Lower arm of a palletizing robot. Datum: shoulder axis; x to the elbow, y along the axes, mm.

- Shoulder gearbox: face at y 25, spigot 340 × 49 deep, 24 M12 on 372, and a 12 dowel at x 186.
- Elbow gearbox, x 1,300: face at y 25, spigot 280 × 65 deep, 24 M10 on 304.
- Elbow axis, far side: a shaft of 100 diameter for a crank that starts at y 223. Its head, 148 across, seats at y 114 with eight M8 on 126.
- Balancer: 40 pin, 150 from the shoulder at 93° to the arm; pulls 30 kN at y 165.
- Stop blocks, 50 × 64, at y 25: 270 from the shoulder at 2°, and 210 from the elbow at 128°. Each has four M10, 24 × 36, and a 16 dowel.
- Far side: an M10 grease plug for each gearbox; two window covers, each on four M5, 112 × 84; a cable clamp at x 650 on two M6, 62 apart.
- Near side: a rubber plug in the window; two index plates at y 34, each on one M6; two reamed holes for a 10 pin that locks the arm to the turret, or the forearm to the arm, while the encoders are set.
- Bending at the shoulder: 8.3 kN m downward, 9 sideways. Bag placing needs stiffness; the balancer carries the arm's weight.
- Gearboxes are greased; dusty air.
- 300 a year.

Stiffness decides here, and the balancer carries the weight, so the arm is ductile iron. In aluminium the same outline would bend more than twice as far.

It is a closed box, sand cast round cores: about 250 deep near the shoulder, 185 wide, with 11 mm walls. Windows in both faces let the core's sand out. With the openings of both faces counted at one section, 9 kN m sideways gives about 23 MPa and 8.3 kN m downward about 13.

Both gearbox faces lie at y 25, so they and the stop blocks' seats are machined from one side. Thick hubs back the bolt circles. The spigot seats are milled with a little play.

The crank shaft's head goes in from the elbow gearbox's side, through the deep bore, before the gearbox closes it. The balancer's pin sits in a boss that rises to y 143, close to the pull at 165, so the pin overhangs only 22. A horn behind and above the elbow carries the second stop block.

The part in CadQuery (millimetres):

```python
"""Lower arm."""

import math
import cadquery as cq


def polar(r, angle, about=(0, 0)):
    return (about[0] + r * math.cos(math.radians(angle)), about[1] + r * math.sin(math.radians(angle)))


def shifted(p, by, angle=0):
    """The point p, turned by angle about the origin and then moved."""
    return polar(p[1], angle + 90, polar(p[0], angle, by))


def heading(a, b):
    return math.degrees(math.atan2(b[1] - a[1], b[0] - a[0]))


def around(points, centres, angle=0):
    return [shifted(p, c, angle) for c in centres for p in points]


def circle(d, count, start=0, about=(0, 0)):
    return [polar(d / 2, start + 360 * k / count, about) for k in range(count)]


def corners(w, h, about=(0, 0)):
    return [(about[0] + a * w / 2, about[1] + b * h / 2) for a, b in ((-1, -1), (1, -1), (1, 1), (-1, 1))]


def near(y):
    """The plane at y, seen from the near side: its axes are x and z."""
    return cq.Plane((0, y, 0), (1, 0, 0), (0, -1, 0))


def on(side, level, p=(0, 0)):
    """A place on a face that looks toward that side, with its z pointing out; p holds x and z."""
    return cq.Location(cq.Plane((p[0], level, p[1]), (1, 0, 0), (0, 1 if side == "+Y" else -1, 0)))


class Hub:
    """A circle, alone or wrapped by the edge of an outline."""

    def __init__(self, x, y, r):
        self.x, self.y, self.r = x, y, r


class Bend:
    """An arc of an outline, between two outward directions."""

    def __init__(self, centre, r, start, end):
        self.centre, self.r, self.start, self.end = centre, r, start, end


AXIS = [(0, 0)]


class Facing:
    def __init__(self, side, level, size, at=AXIS, high=8):
        self.side, self.level, self.size, self.at, self.high = side, level, size, at, high


class Hole:
    def __init__(self, side, level, d, depth, at=AXIS, through=False):
        self.side, self.level, self.d, self.depth, self.at, self.through = side, level, d, depth, at, through


class Bore(Hole):
    """A plain bore."""


class Seat(Hole):
    """A bore to H7, with a lead-in."""


class Drill(Hole):
    """A drilled hole."""


class Tap(Hole):
    """A threaded hole."""


class Reducer:
    def __init__(self, rear, case_holes):
        self.rear, self.case_holes = rear, case_holes


class Pivot:
    def __init__(self, body, head, head_screws, anchor):
        self.body, self.head, self.head_screws, self.anchor = body, head, head_screws, anchor


class Clamp:
    def __init__(self, screws):
        self.screws = screws


class Gate:
    def __init__(self, at, out, width, height):
        self.at, self.out, self.width, self.height = at, out, width, height


DRAFT, STOCK, LEAD_IN = 1.5, 3, 0.8
PITCH = {3: 0.5, 4: 0.7, 5: 0.8, 6: 1, 8: 1.25, 10: 1.5, 12: 1.75, 16: 2, 20: 2.5, 24: 3}
TOOLING = 8  # holes by which castings and plates are screwed to the machine's table
LOWER_ARM = 1300
BALANCER_PIN = polar(150, 93)
SHOULDER_REDUCER = Reducer(340, circle(372, 24, 7.5))
ELBOW_REDUCER = Reducer(280, circle(304, 24, 7.5))
REDUCER_DOWEL = (12, 40)
STOP_DOWEL = (16, 40)
CASE_DOWEL = (186, 0)
DOWEL_OUT = 14
ZERO_PIN, ZERO_OPENING = 10, 60  # a pin through the arm and its neighbour sets each encoder: the shoulder's with the arm level, the elbow's with the arm 3° up or more and the elbow opened to this angle
SHOULDER_ZERO = (245, -95)
ELBOW_ZERO = (140, -150)
CRANK_PIVOT = Pivot(100, 148, circle(126, 8, 22.5), 104)
BUNDLE_CLAMP = Clamp(62)
EYE_PIN_DEEP = 42
ARM_FACE, ARM_NEAR, ARM_FAR, ARM_PARTING, ARM_WALL = 25, 30, 215, 60, 11
ARM_END = (LOWER_ARM, 0)
HUB_BACK, HEAD_BACK, PIN_BOSS, STUB_FACE = 92, 114, 143, 218
ARM_WINDOWS, WINDOW_SCREWS = [(470, -40), (940, -36)], corners(112, 84)
ARM_CLAMP, NEAR_WINDOW = (650, -35), ((695, -38), 116, 78)
SHOULDER_BLOCK, ELBOW_BLOCK = (270, 2), (210, 128)  # radius and angle of the stop blocks
BLOCK_SCREWS = corners(24, 36)
ARM_PLUGS = [(-105, 108), (LOWER_ARM + 118, 25)]
ARM_STEP, ARM_PADS = (520, 690, -90), [(600, 715, 80), (780, 895, 77)]  # a shallow step in the near face and two pads on the back: x from, x to, z of the edge
INDEX_PLATES = [(238, 110), (LOWER_ARM, 200)]
INDEX_FACE = 34


def outline(nodes, inset=0):
    """The bends of an outline through nodes, anticlockwise: (x, y, r) is a corner rounded to r, a Hub a circle that the edge wraps.

    The radius of a bend is negative in a hollow corner.
    """
    points = [(n.x, n.y) if isinstance(n, Hub) else n[:2] for n in nodes]
    wraps = [n.r if isinstance(n, Hub) else 0 for n in nodes]
    outs = []
    for k, a in enumerate(points):
        m = (k + 1) % len(points)
        b = points[m]
        outs.append(heading(a, b) - math.degrees(math.acos((wraps[k] - wraps[m]) / math.dist(a, b))))
    bends = []
    for k, node in enumerate(nodes):
        start, turn = outs[k - 1], (outs[k] - outs[k - 1]) % 360
        if isinstance(node, Hub):
            bends.append(Bend(points[k], node.r - inset, start, start + turn))
            continue
        if turn > 180:
            turn -= 360
        r = math.copysign(node[2], turn) if node[2] else 0
        back = (r or inset) / math.cos(math.radians(turn / 2))
        centre = polar(-back, start + turn / 2, points[k])
        bends.append(Bend(centre, r - inset if r else 0, start, start + turn))
    return bends


def drafted(nodes, high, draft):
    """A body that stands on its outline at z = 0 and narrows up to z = high."""
    lean = high * math.tan(math.radians(draft))
    if isinstance(nodes, Hub):
        return cq.Solid.makeCone(nodes.r, nodes.r - lean, high, cq.Vector(nodes.x, nodes.y, 0))
    bends = list(zip(outline(nodes), outline(nodes, lean)))
    sides = []
    for k, (foot, top) in enumerate(bends):
        last_foot, last_top = bends[k - 1]
        panel = [
            (*polar(last_foot.r, last_foot.end, last_foot.centre), 0),
            (*polar(foot.r, foot.start, foot.centre), 0),
            (*polar(top.r, top.start, top.centre), high),
            (*polar(last_top.r, last_top.end, last_top.centre), high),
        ]
        sides.append(cq.Face.makeFromWires(cq.Wire.makePolygon(panel, close=True)))
        if foot.r:
            first = min(foot.start, foot.end)
            low_centre, high_centre = cq.Vector(*foot.centre, 0), cq.Vector(*foot.centre, high)
            profile = [
                low_centre,
                cq.Vector(*polar(foot.r, first, foot.centre), 0),
                cq.Vector(*polar(top.r, first, top.centre), high),
                high_centre,
            ]
            sector = cq.Solid.revolve(cq.Wire.makePolygon(profile, close=True), [], abs(foot.end - foot.start), low_centre, high_centre)
            sides += [f for f in sector.Faces() if f.geomType() == "CONE"]
    caps = []
    for z in (0, high):
        rim = [e for f in sides for e in f.Edges() if abs(e.Center().z - z) < 1e-5]
        caps.append(cq.Face.makeFromWires(cq.Wire.assembleEdges(rim)))
    return cq.Solid.makeSolid(cq.Shell.makeShell(sides + caps))


def box_nodes(x0, x1, y0, y1, r):
    return [(x0, y0, r), (x1, y0, r), (x1, y1, r), (x0, y1, r)]


def slab(nodes, low, high, widest, edge=5, axis="Y", draft=DRAFT):
    """A cast body between two levels of the axis: drafted both ways from its widest level, with rounded edges (one radius, or low and high)."""
    plane = near(widest) if axis == "Y" else cq.Plane((0, 0, widest))
    ends = [(level, r) for level, r in zip((low, high), edge if isinstance(edge, tuple) else (edge, edge)) if level != widest]
    halves = []
    for level, r in ends:
        half = cq.Workplane(obj=drafted(nodes, abs(level - widest), draft))
        if r:
            half = half.faces(">Z").edges().fillet(r)
        if (level < widest) != (axis == "Y"):
            half = half.mirror("XY")
        halves.append(half)
    body = halves[0].union(halves[1]) if len(halves) > 1 else halves[0]
    return cq.Workplane(obj=body.val().moved(cq.Location(plane)))


def spun(points):
    """A solid of revolution about Z through (radius, z) points."""
    return cq.Workplane("XZ").polyline(points).close().revolve(360, (0, 0), (0, 1)).val()


def cutter(cut):
    """What one machined feature takes away: its mouth is at z = 0, and the tool comes from +z."""
    if isinstance(cut, Facing):
        return cq.Solid.makeCylinder(cut.size / 2, cut.high)
    r = cut.d / 2
    if isinstance(cut, Tap) and not cut.through:
        core, end = r - PITCH[cut.d] / 2, cut.depth + 3 * PITCH[cut.d]
        return spun([(0, 0), (r, 0), (r, -cut.depth), (core, -cut.depth), (core, -end), (0, -end - 0.36 * core)])
    if isinstance(cut, Seat):
        return spun([(0, 0), (r + LEAD_IN, 0), (r, -LEAD_IN), (r, -cut.depth), (0, -cut.depth)])
    return spun([(0, 0), (r, 0), (r, -cut.depth), (0, -cut.depth)])


def machine(body, cuts):
    """Takes the listed faces, bores and holes out of the body."""
    for kind in (Facing, Seat, Bore, Drill, Tap):
        tools = [cutter(cut).moved(on(cut.side, cut.level, p)) for cut in cuts if isinstance(cut, kind) for p in cut.at]
        if tools:
            body = body.cut(*tools).clean()
    return body


def oval(centre, long, wide):
    return [Hub(centre[0] + way * (long - wide) / 2, centre[1], wide / 2) for way in (-1, 1)]


def pilot_seat(d):
    """A milled seat, with play, for a pilot that lines up no two shafts."""
    return d + (0.16 if d > 300 else 0.13 if d > 150 else 0.08)


def clamp_holes(clamp, at, angle):
    return [polar(way * clamp.screws / 2, angle + 90, at) for way in (-1, 1)]


def gate_pad(gate, deep=30):
    frame = cq.Plane(gate.at, gate.out, (0, 1, 0))
    pad = slab(box_nodes(-deep, 10, -gate.width / 2, gate.width / 2, 2), -gate.height / 2, gate.height / 2, 0, 0, "Z", 3)
    pad = pad.cut(cq.Workplane().box(20, 400, 100, centered=(False, True, True)))
    return cq.Workplane(obj=pad.val().moved(cq.Location(frame)))


HORN = polar(*ELBOW_BLOCK, ARM_END)
LOWER_ARM_GATE = Gate((-217, ARM_PARTING, 0), (-1, 0, 0), 44, 30)
LOWER_ARM_TOOLING = [Drill(side, y, TOOLING, 24, [(340, 42), (340, -22), (690, 30), (730, -112), (1050, -95), (860, 28)]) for side, y in (("-Y", ARM_NEAR), ("+Y", ARM_FAR))]
LOWER_ARM_CUTS = [
    Facing("-Y", ARM_FACE, 680), Seat("-Y", ARM_FACE, pilot_seat(SHOULDER_REDUCER.rear), 50), Tap("-Y", ARM_FACE, 12, 23, SHOULDER_REDUCER.case_holes),
    Facing("-Y", ARM_FACE, 530, [ARM_END]), Seat("-Y", ARM_FACE, pilot_seat(ELBOW_REDUCER.rear), 70, [ARM_END]), Tap("-Y", ARM_FACE, 10, 22, around(ELBOW_REDUCER.case_holes, [ARM_END])),
    Bore("-Y", ARM_FACE + 70, CRANK_PIVOT.head + 4, STUB_FACE - CRANK_PIVOT.anchor - ARM_FACE - 70, [ARM_END]),
    Tap("-Y", STUB_FACE - CRANK_PIVOT.anchor, 8, 16, around(CRANK_PIVOT.head_screws, [ARM_END])),
    Tap("-Y", ARM_FACE, 10, 18, around(BLOCK_SCREWS, [polar(*SHOULDER_BLOCK)], SHOULDER_BLOCK[1]) + around(BLOCK_SCREWS, [HORN], ELBOW_BLOCK[1])),
    Seat("-Y", ARM_FACE, STOP_DOWEL[0], STOP_DOWEL[1] / 2, [polar(*SHOULDER_BLOCK), HORN]), Seat("-Y", ARM_FACE, REDUCER_DOWEL[0], DOWEL_OUT + 2, [CASE_DOWEL]),
    Seat("-Y", ARM_FACE, ZERO_PIN, ARM_NEAR + ARM_WALL - ARM_FACE, [SHOULDER_ZERO]), Seat("-Y", ARM_NEAR, ZERO_PIN, ARM_WALL, [shifted(ELBOW_ZERO, ARM_END, ZERO_OPENING - 180)]),
    Facing("+Y", STUB_FACE, 170, [ARM_END]), Seat("+Y", STUB_FACE, CRANK_PIVOT.body, CRANK_PIVOT.anchor - 14, [ARM_END]),
    Facing("+Y", PIN_BOSS, 76, [BALANCER_PIN], 4), Seat("+Y", PIN_BOSS, 40, EYE_PIN_DEEP + 1, [BALANCER_PIN]), Tap("+Y", PIN_BOSS - EYE_PIN_DEEP - 1, 10, 15, [BALANCER_PIN]),
    Tap("+Y", ARM_FAR, 5, ARM_WALL, around(WINDOW_SCREWS, ARM_WINDOWS), True), Tap("+Y", ARM_FAR, 6, ARM_WALL, clamp_holes(BUNDLE_CLAMP, ARM_CLAMP, 0), True),
    Tap("+Y", HUB_BACK, 10, 20, ARM_PLUGS[:1], True), Tap("+Y", HEAD_BACK, 10, 22, ARM_PLUGS[1:], True), Tap("-Y", INDEX_FACE, 6, 10, INDEX_PLATES),
    Bore("-Y", STUB_FACE - CRANK_PIVOT.anchor, CRANK_PIVOT.body + 2, 16, [ARM_END])]


def lower_arm_beam(wall=0):
    nodes = [Hub(0, -35, 135 - wall), (600, wall - 165, 2000), (1130, wall - 135, 500), Hub(*ARM_END, 100 - wall), Hub(*HORN, 50 - wall), (1010 + wall / 2, 68 - wall, 150), (330, 82 - wall, 900)]
    return slab(nodes, ARM_NEAR + wall, ARM_FAR - wall, ARM_PARTING, 22 - wall)


def lower_arm_skin():
    raw = ARM_FACE - STOCK
    arm = lower_arm_beam()
    arm = arm.cut(slab(box_nodes(*ARM_STEP[:2], -190, ARM_STEP[2], 12), ARM_NEAR - 0.5, ARM_NEAR + 2, ARM_NEAR - 0.5, 0, draft=40))
    for x0, x1, top in ARM_PADS:
        arm = arm.union(slab(box_nodes(x0, x1, top - 14, top, 5), ARM_PARTING - 6, ARM_FAR - 24, ARM_PARTING, 2, draft=1))
    for p, hub in zip(INDEX_PLATES, ((0, 0), ARM_END)):
        arm = arm.union(slab([Hub(*p, 24), Hub(*polar(50, heading(p, hub), p), 32)], INDEX_FACE, ARM_PARTING + 4, ARM_PARTING, 2))
    return (
        arm
        .union(slab([Hub(0, 0, 215), (250, -140, 200), (318, -110, 20), (318, 52, 20), (240, 70, 150)], raw, HUB_BACK, ARM_PARTING, (0, 10)))
        .union(slab(Hub(*ARM_END, 178), raw, HEAD_BACK, ARM_PARTING, (0, 12)))
        .union(slab(Hub(*ARM_END, 72), ARM_FAR - 10, STUB_FACE + STOCK, ARM_FAR - 10, 0))
        .union(slab(Hub(*HORN, 44), raw, ARM_PARTING, ARM_PARTING, 0))
        .union(slab([Hub(*BALANCER_PIN, 44), (-66, 70, 8), (50, 70, 8)], ARM_PARTING, PIN_BOSS - 2, ARM_PARTING, 5))
        .union(slab(Hub(*BALANCER_PIN, 34), PIN_BOSS - 10, PIN_BOSS + STOCK, PIN_BOSS - 10, 0))
        .union(gate_pad(LOWER_ARM_GATE))
        .cut(slab(Hub(*BALANCER_PIN, 17), PIN_BOSS - EYE_PIN_DEEP + 2, PIN_BOSS + 5, PIN_BOSS + 5, 4))
        .cut(slab(Hub(0, 0, SHOULDER_REDUCER.rear / 2 - STOCK), raw - 1, raw + 50, raw - 1, 4))
        .cut(slab(Hub(*ARM_END, ELBOW_REDUCER.rear / 2 - STOCK), raw - 1, raw + 70, raw - 1, 4))
    )


def lower_arm_rooms():
    """The hollow of the beam, with its prints through three windows, and the stub shaft's hole."""
    room = lower_arm_beam(ARM_WALL)
    for centre, r, top in (((0, 0), 200, HUB_BACK - 2), (polar(*SHOULDER_BLOCK), 40, 56), (ARM_END, 168, HEAD_BACK - 2), (HORN, 52, 56)):
        room = room.cut(slab(Hub(*centre, r), 0, top, 0, 8))
    room = room.cut(slab([Hub(*ARM_END, 84), (LOWER_ARM, -150, 0), (LOWER_ARM + 200, 0, 0), (LOWER_ARM + 30, 190, 0)], 0, 220, 0, 0, draft=0.5))
    room = room.union(slab(oval(*NEAR_WINDOW), -10, ARM_PARTING, ARM_PARTING, 0))
    for centre in ARM_WINDOWS:
        room = room.union(slab(oval(centre, 110, 76), 180, ARM_FAR + 40, 180, 0))
    return [room, slab(Hub(*ARM_END, CRANK_PIVOT.body / 2 - 2), ARM_PARTING, ARM_FAR + 40, 94, 0, draft=1)]


casting = lower_arm_skin()
for hollow in lower_arm_rooms():
    casting = casting.cut(hollow)
cuts = LOWER_ARM_TOOLING + LOWER_ARM_CUTS

result = cq.Workplane(obj=machine(casting.val(), cuts))
```
